Five robot hands a year need a body. The origin is the centre of a motor's output disc, with z toward the fingers and -x the palm side. The disc has six M3 threads on a 28 mm circle, a 12 mm pilot and a 3 mm pin at y = 14. The body turns round that motor, which is 42 mm square with 4 mm corner cuts and has plugs below z = -75. Three finger feet, 28.7 mm square with one corner cut by 2.5 mm, stand on z = 6 at x = 16.6 and y = -42.75, 0 and 42.75. The thumb's foot points to -x from x = -22.6, centred on y = -79, z = -35.4. Each foot has a notch 14 mm up, must hold against 20 N and pull out by hand, and passes 0.4 N m. Four 3.175 mm air tubes and a 5.5 mm lead need strain relief at the back. A soft air cushion lies within the thumb's sweep. A silicone pad, 66 mm wide and 74 mm high with 24 mm corners, is glued to the palm side, centred on y = 5, z = -8. A circuit board on the back takes two 2.9 mm tapping screws at y = -21.5 and 21.5, z = 2.

Sockets in two directions and a hollow cuff would take several milled pieces. Printed in rigid resin, it is one, and needs no tool.

The cuff has 3 mm walls and ends at z = -58, above the plugs. Its inside is 62 mm across there, so the motor's corners pass with about 4 mm to spare. The deck on the disc is 6 mm thick, with 2.8 mm left under the screw heads.

Each socket is 29 mm square and 16 mm deep at its rear wall, with a lower wall in front and the cut corner as a key. Friction alone would vary with the print, so a tongue 16 mm wide and 1.7 mm thick is cut free in one wall. Its ridge enters the foot's notch by about 0.8 mm. The 20 N is still to be tested.

The thumb's socket lies outside the palm, on an outrigger with 3 mm gussets. Rounding only its long corners would leave square edges at the mouth, the tongue and the gussets, which could cut the cushion. So the outer edges of outrigger and gussets are rounded, to 1 mm or more, all but those of the slits beside the tongue. The underside is dished by 1.2 mm, level with the tongue's back: that leaves two slits 1 mm wide there, in place of a step round an 18 mm slot. The slits' edges are level but square, and must be broken with emery cloth after printing. The mouth's inner edges stay square, against the foot. At the back, a comb grips tubes and lead in holes 0.2 mm too small.

CAD program (CadQuery, mm):

```python
"""Palm frame."""

import math
import cadquery as cq

CLEAR = {3: 3.4, 4: 4.5, 5: 5.5, 6: 6.6}


def ring_of(count, radius, first=0):
    return [(radius * math.cos(a), radius * math.sin(a)) for a in (math.radians(first + 360 * k / count) for k in range(count))]


def grid(xs, ys):
    return [(x, y) for y in ys for x in xs]


def rectangle(x0, x1, y0, y1, r=0):
    return [(x0, y0, r), (x1, y0, r), (x1, y1, r), (x0, y1, r)]


def shifted(at, holes):
    return [(at[0] + x, at[1] + y) for x, y in holes]


H42_20_PILOT, H42_20_HORN_SCREWS, H42_20_PIN = 12, ring_of(6, 14), (0, 14)
COUNTERBORE = 6
COUNTERBORE_DEEP = 3.2
PIN_HOLE = 3.1
TAPPING_PILOT = 2.4
TAPPING_DEEP = 9
TAPPING_BOSS = 8
XL_HORN = 15
SNUG = 0.15
FINGER_BASE = 29
FINGER_BASE_FOOT = -29.4
BASE_KEY = 2.5
TONGUE, TONGUE_SLIT, RIDGE, RIDGE_AT = (16, 1.7), 1, 0.78, FINGER_BASE_FOOT + 14
CHANNEL_REAR = -FINGER_BASE / 2 - SNUG  # the base lies against the front wall, so all of its play is behind it
MOUNT_BACK = 15.6
ROLL_BELOW = 18
PALM_DECK, PALM_RIM, PALM_BACK, PALM_WALL, PALM_HALF = 6, 14, 22, 3, 35
PALM_ROWS = [(-58, 68, 68, 33), (-44, 68, 71, 32), (-29, 69, 87, 26), (-14, 70, 111, 16), (0, 70, 124, 9)]  # height, thickness, width, corner
FINGER_SPREAD, KNUCKLE_X, MIDDLE_LEAD, THUMB_BELOW, THUMB_AT, THUMB_ROOM = 85.5, -14, 5.2, 79, (-52, -79), 20  # the index finger shuts past the thumb
ROLL_X, ROLL_Z = KNUCKLE_X + MOUNT_BACK + XL_HORN, PALM_DECK - FINGER_BASE_FOOT
THUMB_Z = ROLL_Z + ROLL_BELOW + MIDDLE_LEAD - THUMB_BELOW - XL_HORN
PAD_AT = (5, -8)
PAD_SIZE = (66, 74)
PAD_CORNER = 24
ROOTS = {"thumb": cq.Location(cq.Plane(origin=(*THUMB_AT, THUMB_Z), xDir=(0, -1, 0), normal=(-1, 0, 0))),
         **{name: cq.Location((ROLL_X, s * FINGER_SPREAD / 2, ROLL_Z), (0, 0, 1), 90) for s, name in enumerate(("index", "middle", "little"), -1)}}
COMB_X, COMB_Z, COMB_LANES, COMB_GRIP = 44, (-36, -30), [-12.5, -7.5, -2.5, 2.5, 9], 0.2  # grips four air tubes and the hand's lead
AIR_TUBE = 3.175  # 1/8 inch tube
POWER_LEAD = 5.5
HAND_LEAD = POWER_LEAD  # with the data wire laid in its twist
HAND_LANES = list(zip(COMB_LANES, [AIR_TUBE] * 4 + [HAND_LEAD]))
HUB_BOARD_Z = 6
HUB_BOARD_HOLES = grid((-21.5, 21.5), (-4,))
HUB_BOSS = 3


def across(axis, at):
    """The workplane across an axis: it reads (y, z) or (x, y)."""
    return cq.Workplane({"x": "YZ", "z": "XY"}[axis]).workplane(offset=at)


def prism(corners, start, end, axis="z"):
    """A prism on a closed outline of corners (x, y) or (x, y, radius)."""
    outline = across(axis, start)
    for k, c in enumerate(corners):
        p, r = cq.Vector(*c[:2]), c[2] if len(c) > 2 else 0
        u, v = ((cq.Vector(*corners[j % len(corners)][:2]) - p).normalized() for j in (k - 1, k + 1))
        half = u.getAngle(v) / 2
        a, b = p + u * (r / math.tan(half)), p + v * (r / math.tan(half))
        outline = outline.lineTo(a.x, a.y) if k else outline.moveTo(a.x, a.y)
        if r:
            middle = p + (u + v).normalized() * (r / math.sin(half) - r)
            outline = outline.threePointArc((middle.x, middle.y), (b.x, b.y))
    return outline.close().extrude(end - start)


def block(x0, x1, y0, y1, z0, z1, r=0):
    return prism(rectangle(x0, x1, y0, y1, r), z0, z1)


def rod(d, start, end, at=((0, 0),), axis="z"):
    return across(axis, start).pushPoints(at).circle(d / 2).extrude(end - start)


def palm_body(wall):
    rows = [
        cq.Sketch().rect(thick - 2 * wall, wide - 2 * wall).vertices().fillet(corner - wall).moved(cq.Location((0, 0, z)))
        for z, thick, wide, corner in PALM_ROWS
    ]
    return cq.Workplane(obj=cq.Solid.makeLoft([face.outerWire() for row in rows for face in row]))


def pad_outline(more=0):
    (y, z), (wide, high) = PAD_AT, PAD_SIZE
    return rectangle(y - wide / 2 - more, y + wide / 2 + more, z - high / 2 - more, z + high / 2 + more, PAD_CORNER + more)


def ridge():
    """Across a finger's base: the detent's section, (y, z)."""
    high = 2 * SNUG + RIDGE
    return [(CHANNEL_REAR, RIDGE_AT - high), (CHANNEL_REAR + high, RIDGE_AT), (CHANNEL_REAR, RIDGE_AT + 1.7 * high)]


def channel():
    """The room for a finger's base, round the tongue in its rear wall."""
    half, rear, (wide, thick), top = FINGER_BASE / 2, CHANNEL_REAR, TONGUE, FINGER_BASE_FOOT + PALM_BACK - PALM_DECK
    key = prism([(half, rear), (half, rear + BASE_KEY), (half - BASE_KEY, rear)], FINGER_BASE_FOOT, top)
    tongue = prism([(rear - thick, top), (rear - thick, FINGER_BASE_FOOT), (rear, FINGER_BASE_FOOT), *ridge(), (rear, top)], -wide / 2, wide / 2, "x")
    return (
        block(-half, half, rear, rear + FINGER_BASE, FINGER_BASE_FOOT, top)
        .cut(key)
        .union(block(-wide / 2 - TONGUE_SLIT, wide / 2 + TONGUE_SLIT, rear - PALM_WALL - 1, rear, FINGER_BASE_FOOT, top))
        .cut(tongue)
    )


EDGE = 1  # least radius where the small cushion may touch


def rounded(corners, start, end, axis, radii=(EDGE, EDGE)):
    """A prism with the edges of both ends rounded. Its corners have wider radii, so that each rim runs on smoothly."""
    return (
        prism(corners, start, end, axis)
        .faces("<" + axis.upper()).edges().fillet(radii[0])
        .faces(">" + axis.upper()).edges().fillet(radii[1])
    )


def outrigger(mouth, back):
    """Round the thumb's channel, its outer edges rounded to spare the small cushion, all but those of the tongue's slits: low at the mouth, where the thumb swings, and taller behind."""
    (x, y), half, ends = THUMB_AT, FINGER_BASE / 2 + PALM_WALL, (EDGE, PALM_WALL - 1)
    under, low = THUMB_Z - half, THUMB_Z + FINGER_BASE / 2 - 0.5
    slot, dish = TONGUE[0] / 2 + TONGUE_SLIT, THUMB_Z + CHANNEL_REAR - TONGUE[1] + 0.02  # dished to the tongue's back, which leaves no step round it
    front = rounded([(y - half, under, 4), (y - slot - 3, under, 3), (y - slot - 1, dish, 3), (y + slot + 1, dish, 3), (y + slot + 3, under, 3),
                     (y + half, under, 4), (y + half, low, 4), (y - half, low, 4)], mouth, back, "x", ends)
    behind = rounded(rectangle(y - half + 0.5, y + half - 0.5, THUMB_Z, THUMB_Z + half, 4), x + THUMB_ROOM, back - 0.5, "x", ends)
    return front.union(behind)


HUB_BOARD_SCREWS = shifted((0, HUB_BOARD_Z), HUB_BOARD_HOLES)


def make_palm_frame():
    """A cuff round the roll servo that flares into the palm, with a channel for each finger's base and an outrigger for the thumb's."""
    (tx, ty), (_, thick, wide, corner) = THUMB_AT, PALM_ROWS[-1]
    floor, outside = tx - FINGER_BASE_FOOT, FINGER_BASE / 2 + PALM_WALL
    mouth, back = floor - PALM_BACK + PALM_DECK, floor + PALM_WALL
    palm = (
        palm_body(0)
        .union(block(-thick / 2, thick / 2, -wide / 2, wide / 2, 0, PALM_RIM, corner))
        .union(prism([(6, -wide / 2, 2), (thick / 2, -wide / 2, corner), (thick / 2, wide / 2, corner), (6, wide / 2, 2)], PALM_RIM, PALM_BACK))
        .union(prism(pad_outline(0.5), -PALM_HALF - 1, -PALM_HALF + 3.5, "x"))
        .union(prism(pad_outline(-6), -PALM_HALF, -15, "x"))
        .cut(block(-PALM_HALF + 3.5, 0, -wide, wide, PALM_RIM, wide))
        .union(outrigger(mouth, back))
        .union(block(floor - 1, back - 1, ty, 0, THUMB_Z - outside + 3, THUMB_Z + outside - 3))  # its edges lie inside the gussets
    )
    for z in (THUMB_Z - outside + 1.6, THUMB_Z + outside - 1.6 - PALM_WALL):  # gussets, which end inside outrigger and palm
        palm = palm.union(rounded([(floor, ty - FINGER_BASE / 2 + 2, 2), (10, -20, 2), (-25, -15, 2), (tx + THUMB_ROOM + 1, ty + FINGER_BASE / 2, 2)], z, z + PALM_WALL, "z"))
    palm = (
        palm
        .union(block(0, COMB_X + 3.2, COMB_LANES[0] - 3.5, COMB_LANES[-1] + 5, *COMB_Z, 1))
        .union(rod(TAPPING_BOSS, PALM_HALF - 1, PALM_HALF + HUB_BOSS, HUB_BOARD_SCREWS, "x"))
        .cut(palm_body(PALM_WALL))
    )
    for y, d in HAND_LANES:
        palm = palm.cut(rod(d - COMB_GRIP, *COMB_Z, [(COMB_X, y)])).cut(block(COMB_X, thick, y - 0.38 * d, y + 0.38 * d, *COMB_Z))
    palm = palm.cut(block(-PALM_HALF + 3.5, ROLL_X - outside, -wide / 2 + PALM_WALL, wide / 2 - PALM_WALL, PALM_DECK, PALM_RIM, 5))
    room = channel().val()
    for root in ROOTS.values():
        palm = palm.cut(cq.Workplane(obj=room.moved(root)))
    for y in (-FINGER_SPREAD / 4, FINGER_SPREAD / 4):  # cable ways
        palm = palm.cut(block(-8, thick, y - 3.5, y + 3.5, PALM_DECK + 2, PALM_BACK))
    return (
        palm
        .cut(rod(TAPPING_PILOT, PALM_HALF + HUB_BOSS, PALM_HALF + HUB_BOSS - TAPPING_DEEP, HUB_BOARD_SCREWS, "x"))
        .cut(rod(H42_20_PILOT + 0.3, 0, 2.5))
        .cut(rod(PIN_HOLE + 0.2, 0, 2.5, [H42_20_PIN]))
        .cut(rod(CLEAR[3], 0, PALM_DECK, H42_20_HORN_SCREWS))
        .cut(rod(COUNTERBORE, PALM_DECK - COUNTERBORE_DEEP, PALM_BACK, H42_20_HORN_SCREWS))
    )


result = make_palm_frame()
```
